- Job: the tube that joins the front gear housing of a small robot actuator to its motor base, and encloses the spinning rotor.
- Datum: the shell's front end; angles from one rear screw.
- Gear housing: spigot 42.44 mm across, 8 mm long; four M2 countersunk screws (heads 4.5 mm) at 2.5 mm, at 10°, 100°, 190° and 280°.
- Motor base: rim 42.9 mm, entered from behind, stopping at 24.5 mm; two M2.5 button screws (heads 4.7 mm) at 26.5 mm, at 0° and 180°. It is also glued in: the bond carries the stator's heat, and the torque when the actuator is mounted by its rear.
- Rotor: 40.6 mm across, between 9.3 and 22.8 mm, also put in from behind.
- Power socket: 9.9 mm wide, from 26 mm rearward, at 225°.
- Neighbours at both ends are 46 mm across; the rear one starts at 32.5 mm.
- Load: up to 5.3 N m and 200 N of pull between the two ends; it also carries the motor's heat.
- 20,000 a year, visible, indoors.

The shell must hold two fits in line round a rotor, so I turn it from 6061-T6 tube, which also conducts heat. It is 32.3 mm long and 46 mm across, which leaves a 0.2 mm seam before the rear neighbour.

- The front seat is 42.5 mm for 8 mm. Its 1.75 mm wall leaves 0.45 mm of straight hole under the 5 mm countersinks.
- Behind it the bore opens to 43 mm, so the base slides in to its stop.
- That stop is a rib of 41.6 mm bore. The rotor passes it with 0.5 mm all round. A ramp leads up to the rib from the front.
- The rear screw heads sit in flat 5 mm seats, 0.8 mm deep.
- A 10.9 mm notch, open to the rear, clears the power socket by 0.5 mm a side.

At 5.3 N m the 1.5 mm wall sees about 1 MPa of shear. The outside is painted black; the fits are masked.

CAD program (OpenSCAD, mm):

```openscad
// Motor shell, with its front end at z = 0 and its two rear screws on X.
//
// Depths named _Z count from the actuator's front face, RING_L ahead of the shell;
// RADIAL_ANGLE and REAR_ANGLE count from the actuator's own X.

$fn = 192;
eps = 0.01;

BODY_D = 46;
RING_L = 7.5;
SEAM_Z = 40;
LEAD_IN = 0.3;
CLEAR = [[2, 2.4], [2.5, 2.9], [3, 3.4]];  // ISO 273 medium
OUT_W = 4;
PLATE_BEARING_Z = 11.5;
RING_END_Z = PLATE_BEARING_Z + OUT_W;
SPIGOT_D = 42.5;
RADIAL_M = 2;
RADIAL_Z = 10;
RADIAL_ANGLE = 55;
RADIAL_SCREWS = 4;
RADIAL_SEAT_D = 5;
SEAM_GAP = 0.2;
SEAM_CHAMFER = 0.1;
SHELL_L = SEAM_Z - RING_L - SEAM_GAP;
RIB_D = 41.6;
RIB_W = 0.6;
RIB_RAMP = 1.6;
SHELL_BORE = 43;
SEAT_RAMP = 0.6;
REAR_M = 2.5;
REAR_Z = 34;
REAR_SEAT_D = 5;
REAR_SEAT_DEPTH = 0.8;
REAR_ANGLE = 135;
REAR_ANGLES = [REAR_ANGLE, REAR_ANGLE + 180];
BASE_Z = 32;
BOARD_Z = 38.5;
XT30_W = 9.9;
XT30_H = 5;
WINDOW_GAP = 0.5;
SCREW_HOLE_L = 3;

function spaced(count, first = 0) = [for (k = [0 : count - 1]) first + k * 360 / count];

// A place on a cylinder, with its Z pointing outward.
module radial(angle, radius, z) {
    rotate([0, 0, angle]) translate([radius, 0, z]) rotate([0, 90, 0]) children();
}

NOTCH_W = XT30_W + 2 * WINDOW_GAP;
NOTCH_Z = BOARD_Z - XT30_H - WINDOW_GAP;

// A profile to revolve about Z, from corners given as [diameter, z].
module half_section(corners) {
    polygon([for (c = corners) [c[0] / 2, c[1]]]);
}

module screw_hole(d) {
    translate([0, 0, -SCREW_HOLE_L]) cylinder(h = SCREW_HOLE_L + eps, d = d);
}

// 90 degree countersink
module countersunk_hole(d, seat_d) {
    screw_hole(d);
    translate([0, 0, -seat_d / 2])
        cylinder(h = seat_d / 2 + eps, r1 = 0, r2 = seat_d / 2 + eps);
}

module counterbored_hole(d, seat_d, seat_depth) {
    screw_hole(d);
    translate([0, 0, -seat_depth]) cylinder(h = seat_depth + eps, d = seat_d);
}

front = RING_END_Z - RING_L;
rear = BASE_Z - RING_L;

module shell() {
    difference() {
        rotate_extrude() half_section([
            [SPIGOT_D + 2 * LEAD_IN, 0],
            [BODY_D - 2 * SEAM_CHAMFER, 0],
            [BODY_D, SEAM_CHAMFER],
            [BODY_D, SHELL_L - SEAM_CHAMFER],
            [BODY_D - 2 * SEAM_CHAMFER, SHELL_L],
            [SHELL_BORE + 2 * LEAD_IN, SHELL_L],
            [SHELL_BORE, SHELL_L - LEAD_IN],
            [SHELL_BORE, rear],
            [RIB_D, rear],
            [RIB_D, rear - RIB_W],
            [SHELL_BORE, rear - RIB_W - RIB_RAMP],
            [SHELL_BORE, front + SEAT_RAMP],
            [SPIGOT_D, front],
            [SPIGOT_D, LEAD_IN]
        ]);

        for (a = spaced(RADIAL_SCREWS, RADIAL_ANGLE - REAR_ANGLE))
            radial(a, BODY_D / 2, RADIAL_Z - RING_L)
                countersunk_hole(lookup(RADIAL_M, CLEAR), RADIAL_SEAT_D);

        for (a = REAR_ANGLES)
            radial(a - REAR_ANGLE, BODY_D / 2, REAR_Z - RING_L)
                counterbored_hole(lookup(REAR_M, CLEAR), REAR_SEAT_D, REAR_SEAT_DEPTH);

        // way in for the power plug
        rotate([0, 0, -REAR_ANGLE])
            translate([0, -NOTCH_W / 2, NOTCH_Z - RING_L])
                cube([BODY_D, NOTCH_W, SEAM_Z - NOTCH_Z]);
    }
}

shell();
```
